This plate closes a robot's chassis and carries its column. Datum: floor, midway between the drive wheels; x left, y rear, z up. Underside at z = 191. 100 a year.

- Side walls: flanges out to x = ±98, M5 nuts at x ±88, y 0, ±100, ±135.
- Column posts, 24 mm, spigots 11, M8: x ±110, y -100 and 130; 302 N each way.
- Spring rods, M6: (±116, 62), 270 N upward.
- 22 mm release switch, facing rear: (-114, 187, 163).
- M4 shell fixings: (±175, ±165, 112) facing the corners; (±138, 187, 175) facing rear; from above (±194, ±73), (±50, -188), (±142, -172).
- Lidar, M4: (±47, -160), (0, -99).
- Cover spacers, M4: (±142, ±146), (±75, -172), (±62, -128), (±85, 172), (±194, 0).
- Boards, M3, undersides at z = 199: 140 x 90 at y 146, plus mid-ends; 120 x 50 at y -22.
- Cables pass between levels.
- Shell inside: x ±221.

Nearly everything above the chassis meets here, so one sheet with all holes from one laser program keeps the parts in line. I choose 3 mm S235. A post pulls up with 302 N, 22 mm outside the wall's screws: 6.6 N m over a strip 50 mm wide is 89 MPa.

The fixings that lie lower are reached by bending the same sheet down. Four corner stays end at the shells' screws; they taper from 54 mm at the root to 20 mm at the tip. Two rear ears take the rear screws, and the right one also holds the release switch, with a small slot for its key.

Clinched nuts and standoffs make most fixings reachable from one side. The posts' spigots locate in 11.3 mm holes. Windows with rounded corners pass the cables, and two 14 mm holes take grommets. The sheet is powder-coated.

The model, in CadQuery:

```python
"""Deck."""

import math
import cadquery as cq

WALL = 3  # all outer shells
BASE_HALF_W = 224
BASE_HALF_D = 215  # the rear half mirrors the front
BASE_CORNER_R, BASE_CROWN_R = 120, 1000
CORNER_SCREW_Z = 112
BUTTRESS_X = 140
ARM_X = 116
ROD_Y = 62
PLATE_T = 3
DECK_Z = 191
DECK_TOP = DECK_Z + PLATE_T
DECK_EAR_Y, DECK_EAR_FROM, DECK_EAR_TO, DECK_EAR_SCREW_X = 187, 96, 147, 138  # the deck's rear ears
RELEASE_X = -114
RELEASE_Z = 163
CHEEK_X = 73
STAY_R, STAY_ROOT_W, STAY_TIP_W = 107, 54, 20  # the deck's corner stays; their outer face from the corner's centre
POST_X = 110
POST_YS = (-100, 130)
SPIGOT_D = 11
LIDAR_Y = -145
POWER_Y = 146
POWER_W = 150
POWER_L = 100
PLUG_WINDOW_Y = 166
CONTROL_Y, CONTROL_W, CONTROL_L = -22, 130, 60
COIL_X, COIL_Y, COIL_HOLE = 110, -38, 14  # where each brake board's coil and release leads pass the deck
BOARD_HOLE_IN = 5
STOP_HOLE = 22.3
CLEARANCE = {4: 4.5, 5: 5.5, 6: 6.6}
CLINCH = {4: 5.4}  # shank
STANDOFF = {3: 4.2}
SIDES = (1, -1)  # left, right
UP = cq.Vector(0, 0, 1)


def grid(y, across, along):
    return [(u * across / 2, y + v * along / 2) for u in SIDES for v in SIDES]


def pair(x, y):
    return [(s * x, y) for s in SIDES]


def drill(plane, points, d):
    """Cutters for holes through the sheet, along -z of the plane."""
    return cq.Workplane(plane).pushPoints(points).circle(d / 2).extrude(-PLATE_T)


def outline(*corners):
    """A polygon; a corner with a third number is rounded by that radius."""
    points = [corner[:2] for corner in corners]
    shape = cq.Sketch().polygon([*points, points[0]])
    for x, y, radius in (corner for corner in corners if len(corner) > 2):
        shape = shape.vertices(cq.selectors.NearestToPointSelector((x, y, 0))).fillet(radius).reset()
    return shape


def mirrored(*half):
    """The corners of a half outline, and their images across x = 0."""
    return [*half, *((-x, *rest) for x, *rest in reversed(half))]


def lip(face, low, back):
    """Section of sheet that rises along its outer face from low, and bends into the deck as far as back."""
    return outline(
        (face, low),
        (face, DECK_TOP, 2 * PLATE_T),
        (back, DECK_TOP),
        (back, DECK_Z),
        (face - PLATE_T, DECK_Z, PLATE_T),
        (face - PLATE_T, low),
    )


def window(width, height, radius, *points):
    return (
        cq.Workplane("XY", origin=(0, 0, DECK_Z))
        .pushPoints(points)
        .box(width, height, PLATE_T, centered=(True, True, False))
        .edges("|Z")
        .fillet(radius)
    )


def corner_centre():
    """Centre of the base's corner radius, which touches both crowned sides."""
    side, end = cq.Vector(BASE_HALF_W - BASE_CROWN_R, 0, 0), cq.Vector(0, BASE_HALF_D - BASE_CROWN_R, 0)
    chord = end - side
    rise = math.sqrt((BASE_CROWN_R - BASE_CORNER_R) ** 2 - chord.Length**2 / 4)
    return (side + end) * 0.5 + cq.Vector(-chord.y, chord.x, 0).normalized() * rise


CORNER = corner_centre()


def inside_side(sx, y, reach):
    """A point at reach from the inner face of a side shell, square to it."""
    radius = BASE_CROWN_R - WALL
    scale = (radius - reach) / radius
    return (sx * (BASE_HALF_W - BASE_CROWN_R + math.sqrt(radius**2 - y**2) * scale), y * scale)


CORNERS = [(sx, sy) for sx in SIDES for sy in (-1, 1)]
RODS = pair(ARM_X, ROD_Y)
CHEEK_HEAD_HOLES = [(s * (CHEEK_X + 15), s * y) for s in SIDES for y in (-135, -100, 0, 100, 135)]
DECK_GROMMETS = [(s * COIL_X, s * COIL_Y) for s in SIDES]
POSTS = [(s * POST_X, y) for s in SIDES for y in POST_YS]
PILLARS = [(x, LIDAR_Y + y) for x, y in ((47, -15), (-47, -15), (0, 46))]
SPACERS = [(s * x, y) for s in SIDES for x, y in ((142, -146), (142, 146), (75, -172), (62, -128), (85, 172))]
RESTS = pair(194, 0)  # spacers without a screw, on which the side covers lie level
POWER_HOLES = grid(POWER_Y, POWER_W - 2 * BOARD_HOLE_IN, POWER_L - 2 * BOARD_HOLE_IN) + [
    (0, POWER_Y + s * (POWER_L / 2 - BOARD_HOLE_IN)) for s in SIDES
]
CONTROL_HOLES = grid(CONTROL_Y, CONTROL_W - 2 * BOARD_HOLE_IN, CONTROL_L - 2 * BOARD_HOLE_IN)
LUG_REACH = 24  # from the shell to its screw, which lies inside the bevel
SHELL_SCREWS = [inside_side(s, y, LUG_REACH) for s in SIDES for y in (-75, 75)]
REAR_LIP_HOLES = pair(DECK_EAR_SCREW_X, 0)
FACE_LUGS = pair(50, -188) + pair(BUTTRESS_X + 2, -172)

edge, nose, heel, tail = BASE_HALF_W - 9, 184, DECK_EAR_Y - 2 * PLATE_T, POWER_Y + POWER_L / 2 + 2
diagonal = CORNER.x + CORNER.y + (STAY_R - 2 * PLATE_T) * math.sqrt(2)  # x + y along the edges from which the stays bend down
flank = [(205, diagonal - 205, 10), (edge, 88, 10)]
half = [
    (38, -112, 8),
    (38, -203, 3),
    (66, -203, 5),
    (92, -nose, 10),
    (diagonal - nose, -nose, 10),
    *((x, -y, r) for x, y, r in flank),
    *reversed(flank),
    (diagonal - heel, heel),
    (DECK_EAR_FROM - 6, heel, 3),
    (80, tail, 5),
]
deck = cq.Workplane("XY", origin=(0, 0, DECK_Z)).placeSketch(outline(*mirrored(*half))).extrude(PLATE_T)

ear = lip(DECK_EAR_Y, RELEASE_Z - 18, heel - 5)
for s in SIDES:
    deck = deck.union(
        cq.Workplane("YZ", origin=(s * DECK_EAR_FROM, 0, 0)).placeSketch(ear).extrude(s * (DECK_EAR_TO - DECK_EAR_FROM))
    )
release = cq.Plane(origin=(RELEASE_X, DECK_EAR_Y, RELEASE_Z), xDir=(-1, 0, 0), normal=(0, 1, 0))
deck = deck.cut(drill(release, [(0, 0)], STOP_HOLE))
key = (
    cq.Workplane("XY", origin=(RELEASE_X, DECK_EAR_Y - PLATE_T / 2, RELEASE_Z - 10))
    .box(3.2, PLATE_T, 6)
    .edges("|Y")
    .fillet(0.5)
)
deck = deck.cut(key)  # for the switch's key

stay = lip(0, CORNER_SCREW_Z - 10, -12)
root = DECK_Z - 16 - CORNER_SCREW_Z
for sx, sy in CORNERS:
    way = cq.Vector(sx, sy, 0).normalized()
    foot = cq.Vector(sx * CORNER.x, sy * CORNER.y, 0) + way * STAY_R
    section = cq.Plane(origin=foot, xDir=way, normal=way.cross(UP))
    face = cq.Plane(origin=foot + UP * CORNER_SCREW_Z, xDir=UP.cross(way), normal=way)
    deck = deck.union(cq.Workplane(section).placeSketch(stay).extrude(STAY_ROOT_W / 2, both=True))
    for s in SIDES:
        taper = [(s * STAY_TIP_W / 2, -10), (s * STAY_ROOT_W / 2, -10), (s * STAY_ROOT_W / 2, root)]
        deck = deck.cut(cq.Workplane(face).polyline(taper).close().extrude(-PLATE_T))
    deck = deck.cut(drill(face, [(0, 0)], CLINCH[4]))

rear_lip = cq.Plane(origin=(0, DECK_EAR_Y, DECK_Z - 16), xDir=(-1, 0, 0), normal=(0, 1, 0))
deck = deck.cut(drill(rear_lip, REAR_LIP_HOLES, CLINCH[4]))

deck = (
    deck.cut(window(130, 26, 8, (0, 26)))
    .cut(window(124, 24, 8, (0, PLUG_WINDOW_Y)))
    .cut(window(110, 24, 8, (0, -73)))
    .cut(window(40, 110, 12, *pair(163, 0)))
    .cut(window(36, 34, 10, *((sx * 160, sy * 108) for sx, sy in CORNERS)))
)

top = cq.Plane(origin=(0, 0, DECK_TOP), xDir=(1, 0, 0), normal=(0, 0, 1))
deck = (
    deck.cut(drill(top, DECK_GROMMETS, COIL_HOLE))
    .cut(drill(top, POSTS, SPIGOT_D + 0.3))
    .cut(drill(top, RODS, CLEARANCE[6]))
    .cut(drill(top, CHEEK_HEAD_HOLES, CLEARANCE[5]))
    .cut(drill(top, FACE_LUGS + SHELL_SCREWS, CLEARANCE[4]))
    .cut(drill(top, PILLARS + SPACERS + RESTS, CLINCH[4]))
    .cut(drill(top, POWER_HOLES + CONTROL_HOLES, STANDOFF[3]))
)

result = deck
```
